This piece carries the motor, sensor and gear pins of a micro servo. Datum: case centre, z 0 at the base, x towards the sensor; mm.

- Outline 19.9 × 8.2, corners R1, z 6.3 to 14.6, between cap and cover.
- From below: motor Ø6 × 10, nose Ø2.2, x −5.8, shoulder z 11.4; sensor Ø6.2 × 2.4, x 5.6, face z 11.2, key 1 wide to radius 3.5 at +x, shaft collar Ø1.7.
- Pins: Ø1, x 1.2, foot z 9.35; Ø0.8, x −2.95, foot z 11.4.
- Gears, each needing a thrust face: Ø6.84, x 1.2, foot z 12.3; Ø6.62, x 5.6, foot z 13.3; Ø4.76, x −2.95, foot z 12.15.
- Ø1 screws at x −2.65, y ±2.95.
- Board top z 5.2, Ø1 edge notches at x −0.15, y ±3.3.

Shaft centres must hold 0.02. Tooth forces reach 19 N. Dry, dusty air. 200,000 a year.

Gears enter from above, motor and sensor from below, so one deck between two open rooms locates the motor and the foot of every other shaft in a single moulding. I use PA6, which fills the 0.7 mm walls. It grows by about 0.6% as it takes up water from room air, which is 0.026 mm over the 4.4 mm between main pin and sensor shaft. The mould must therefore be cut for nylon that has taken up its water; cut for dry nylon, the centres miss their 0.02. Beside the wheels the walls thin to about 0.5 mm to clear the 6.84 mm tips.

The deck is 0.9 mm thick and lies 2.5 mm below the upper edge. A 2.21 mm pilot centres the motor's nose, and a 5 mm deep cradle keeps the can upright. A keyed pocket clocks the sensor.

The main pin sits 2.9 mm deep in its own boss, with 0.01 mm of press. The thrust boss round the sensor shaft is 3 mm across. It covers only 250°, because the 6.84 mm wheel reaches within 1 mm of that axis.

Tapered posts reach down to press 0.04 mm onto the board, and two pegs enter its notches. Corner spigots 1 mm high locate the cover.

CAD program (CadQuery, mm):

```python
"""Middle case."""

import math
import cadquery as cq

LENGTH, WIDTH, CORNER = 19.9, 8.2, 1.0
LOWER_SEAM = 6.3
UPPER_SEAM = 14.6
EDGE, SMALL_EDGE = 0.25, 0.15
DRAFT = 0.5
WALL = 0.7
INNER_ROUND = 0.2
SEAM_PLAY, LEAD_IN, CLEAR = 0.03, 0.2, 0.1
SCREW_X, SCREW_Y = -2.65, 2.95
SCREW_CLEAR = 1.15
SCREW_BOSS = 2.2
OUTPUT_X, MAIN_PIN_X = 5.6, 1.2
SMALL_PIN_X, MOTOR_X = -2.95, -5.8
FACES = [0.8, 0.8, 1.0, 2.0, 3.7]
CEILING, WHEEL_GAP, END_PLAY, BORE_PLAY = 20.6, 0.2, 0.05, 0.025
STACK_Z = [CEILING - sum(face + WHEEL_GAP for face in FACES[k:]) for k in range(1, 5)]
WHEEL_Z = [STACK_Z[1] + FACES[2] - FACES[0], *STACK_Z]
DECK = WHEEL_Z[1] - WHEEL_GAP
GEAR_ROOM = 7.06
MAIN_PIN_D = 1.0
MAIN_PIN_Z = 9.35
SMALL_PIN_D = 0.8
PIN_PRESS, PILOT_PLAY, PIN_BOSS = 0.01, 0.01, 2.2  # the press only stands the pins up; deck and cover trap them
THRUST_BOSS_D, THRUST_BOSS_ANGLE = 3.0, 250
DECK_THICK, SPIGOT_HIGH = 0.9, 1.0
DECK_UNDER, MOTOR_TOP = DECK - DECK_THICK, DECK - WALL
SMALL_PIN_Z = MOTOR_TOP  # through the deck, on the cradle's rib
POST, POST_TAPER, RIB_X, RIB_LENGTH, RIB_REACH, RIB_THICK = 0.9, 5, -1.0, 2.8, 0.6, 0.7
MOTOR_D = 6
CRADLE_LENGTH = 5
MOTOR_NOSE_D = 2.2
POT_D = 6.2
POT_HIGH = 2.4
POT_KEY_WIDTH = 1.0
POT_KEY_REACH = 3.5
POT_COLLAR_D = 1.7
POT_BACK = DECK_UNDER - POT_HIGH
GLUE_GAP = 0.04
BOARD_Z = 4.4
BOARD_WIDTH = 6.6
BOARD_THICK = 0.8
PEG_X = -0.15
PEG_D = 0.9
BOARD_NIP = 0.04  # the case screws press the posts' tips so far onto the board
BOARD_TOP = BOARD_Z + BOARD_THICK
PEGS = [(PEG_X, side * BOARD_WIDTH / 2) for side in (-1, 1)]
SCREWS = [(SCREW_X, side * SCREW_Y) for side in (-1, 1)]
INNER_X, INNER_Y = LENGTH / 2 - WALL, WIDTH / 2 - WALL


def polar(radius, degrees):
    return radius * math.cos(math.radians(degrees)), radius * math.sin(math.radians(degrees))


def level(z, up=1):
    return cq.Workplane(cq.Plane((0, 0, z), (1, 0, 0), (0, 0, up)))


def spread(z_from, z_to, angle):
    """How far a leaning side moves between two heights."""
    return abs(z_to - z_from) * math.tan(math.radians(angle))


def drafted(points, length, width, corner, z_from, z_to, angle=DRAFT):
    """Rounded blocks drawn from one height to another, their sides leaning in by angle, or out if it is negative."""
    if angle < 0:
        # Drawn from the wide end
        grow = spread(z_from, z_to, -angle)
        length, width = length + 2 * grow, width + 2 * grow
        corner = corner + grow if corner else 0
        z_from, z_to, angle = z_to, z_from, -angle
    sketch = cq.Sketch().rect(length, width)
    if corner:
        sketch = sketch.vertices().fillet(corner).reset()
    return level(z_from).pushPoints(points).placeSketch(sketch).extrude(z_to - z_from, taper=angle)


def case_outline(inset, z_from, z_to, angle=DRAFT):
    """The case's rounded rectangle, drawn in by inset."""
    return drafted([(0, 0)], LENGTH - 2 * inset, WIDTH - 2 * inset, max(CORNER - inset, 0.3), z_from, z_to, angle)


def corner_posts(z_from, z_to, angle):
    """Posts in the corners; they reach into the walls."""
    points = [(end * INNER_X, side * INNER_Y) for end in (-1, 1) for side in (-1, 1)]
    return drafted(points, 2 * POST, 2 * POST, EDGE, z_from, z_to, angle)


def supports(z_from, z_to, angle):
    """Corner posts, and a rib beside each screw; the ribs and the posts at the sensor's end hold the board."""
    points = [(RIB_X, side * INNER_Y) for side in (-1, 1)]
    ribs = drafted(points, RIB_LENGTH, 2 * RIB_REACH, EDGE, z_from, z_to, angle)
    return corner_posts(z_from, z_to, angle).union(ribs)


case = case_outline(0, LOWER_SEAM, UPPER_SEAM)
screw_walls = [(x, math.copysign(INNER_Y, y)) for x, y in SCREWS]

# Room under the deck, between screw bosses, posts and ribs
boss = SCREW_BOSS + 2 * spread(LOWER_SEAM, DECK_UNDER, DRAFT)
screw_bosses = (
    level(DECK_UNDER)
    .pushPoints(screw_walls)
    .slot2D(2 * (INNER_Y - SCREW_Y) + boss, boss, 90)
    .extrude(LOWER_SEAM - DECK_UNDER, taper=DRAFT)
)
room = (
    case_outline(WALL, LOWER_SEAM, DECK_UNDER)
    .cut(supports(LOWER_SEAM, DECK_UNDER, -DRAFT))
    .cut(screw_bosses)
)
case = case.cut(room.faces(">Z").edges().fillet(INNER_ROUND))

# Well over the deck for the lower gears; the walls are thinned beside the wheels and backed beside the screws
well = case_outline(WALL, UPPER_SEAM, DECK)
for x in (MAIN_PIN_X, OUTPUT_X):
    well = well.union(level(UPPER_SEAM).center(x, 0).circle(GEAR_ROOM / 2).extrude(DECK - UPPER_SEAM, taper=DRAFT))
well = well.cut(corner_posts(UPPER_SEAM, DECK, -DRAFT)).cut(
    drafted(screw_walls, SCREW_BOSS, 2 * (INNER_Y - SCREW_Y), 0, UPPER_SEAM, DECK, -DRAFT)
)
case = case.cut(well)

# Crossed ribs from which the motor's cradle and the sensor's keyed pocket are cut
for x, d, rib, end in (
    (MOTOR_X, MOTOR_D, RIB_THICK, MOTOR_TOP - CRADLE_LENGTH),
    (OUTPUT_X, POT_D, POT_KEY_WIDTH + 2 * WALL, POT_BACK),
):
    along = drafted([(x, 0)], d + 2 * RIB_THICK, rib, 0, DECK_UNDER, end)
    across = drafted([(x, 0)], rib, WIDTH - WALL, 0, DECK_UNDER, end)
    case = case.union(along.union(across))

# Boss of the main pin, whose top is the 6.84 mm gear's thrust face
case = case.union(
    level(MAIN_PIN_Z - WALL)
    .center(MAIN_PIN_X, 0)
    .circle(PIN_BOSS / 2)
    .extrude(WHEEL_Z[1] - END_PLAY - MAIN_PIN_Z + WALL)
)

# Thrust boss, open toward the 6.84 mm wheel: a push on the servo's output reaches it through the 6.62 mm gear
case = case.union(
    level(DECK)
    .center(OUTPUT_X, 0)
    .moveTo(*polar(THRUST_BOSS_D / 2, -THRUST_BOSS_ANGLE / 2))
    .threePointArc((THRUST_BOSS_D / 2, 0), polar(THRUST_BOSS_D / 2, THRUST_BOSS_ANGLE / 2))
    .lineTo(0, 0)
    .close()
    .extrude(WHEEL_Z[2] - END_PLAY - DECK)
)

# Motor seat, and the pilot for its nose, which sets the first mesh
case = (
    case.copyWorkplane(level(MOTOR_TOP - CRADLE_LENGTH, -1))
    .pushPoints([(MOTOR_X, 0)])
    .cskHole(MOTOR_D + GLUE_GAP, MOTOR_D + LEAD_IN, 60, CRADLE_LENGTH)
)
case = (
    case.copyWorkplane(level(MOTOR_TOP, -1))
    .pushPoints([(MOTOR_X, 0)])
    .cskHole(MOTOR_NOSE_D + PILOT_PLAY, MOTOR_NOSE_D + LEAD_IN, 90)
)

# Sensor pocket and the sensor shaft's bearing
pocket = level(POT_BACK).center(OUTPUT_X, 0).circle((POT_D + GLUE_GAP) / 2).extrude(POT_HIGH)
key = (
    level(POT_BACK)
    .center(OUTPUT_X, 0)
    .box(POT_KEY_REACH + CLEAR / 2, POT_KEY_WIDTH + CLEAR, POT_HIGH, centered=(False, True, False))
)
case = case.cut(pocket.union(key))
case = (
    case.copyWorkplane(level(DECK_UNDER, -1))
    .pushPoints([(OUTPUT_X, 0)])
    .cskHole(POT_COLLAR_D + BORE_PLAY, POT_COLLAR_D + 2 * LEAD_IN, 90)
)

# Posts that locate the bottom cap and clamp the board on its ledges
tip = BOARD_TOP - BOARD_NIP
posts = (
    supports(LOWER_SEAM, tip, POST_TAPER)
    .intersect(case_outline(WALL + SEAM_PLAY, LOWER_SEAM, tip, POST_TAPER))
    .cut(drafted([(SCREW_X, 0)], SCREW_BOSS + CLEAR, WIDTH, 0, LOWER_SEAM, tip, -POST_TAPER))
)
case = case.union(posts)

# Pegs that locate the board by its notches
pegs = (
    level(LOWER_SEAM)
    .pushPoints(PEGS)
    .circle(PEG_D / 2)
    .extrude(BOARD_Z + CLEAR - LOWER_SEAM)
    .intersect(case_outline(WALL + SEAM_PLAY, LOWER_SEAM, BOARD_Z + CLEAR, 0))
)
case = case.union(pegs).faces("<Z").edges().chamfer(SMALL_EDGE)

# Spigots that locate the top cover
spigots = corner_posts(UPPER_SEAM, UPPER_SEAM + SPIGOT_HIGH, 0).intersect(
    case_outline(WALL + SEAM_PLAY, UPPER_SEAM, UPPER_SEAM + SPIGOT_HIGH, 0)
)
case = case.union(spigots).faces(">Z").edges().chamfer(LEAD_IN)

# Pin seats and screw holes
for x, d, mouth, floor in (
    (MAIN_PIN_X, MAIN_PIN_D, WHEEL_Z[1] - END_PLAY, MAIN_PIN_Z),
    (SMALL_PIN_X, SMALL_PIN_D, DECK, SMALL_PIN_Z),
):
    case = (
        case.copyWorkplane(level(mouth))
        .pushPoints([(x, 0)])
        .cskHole(d - PIN_PRESS, d + LEAD_IN, 90, mouth - floor)
    )
case = case.copyWorkplane(level(UPPER_SEAM)).pushPoints(SCREWS).hole(SCREW_CLEAR)

result = case
```
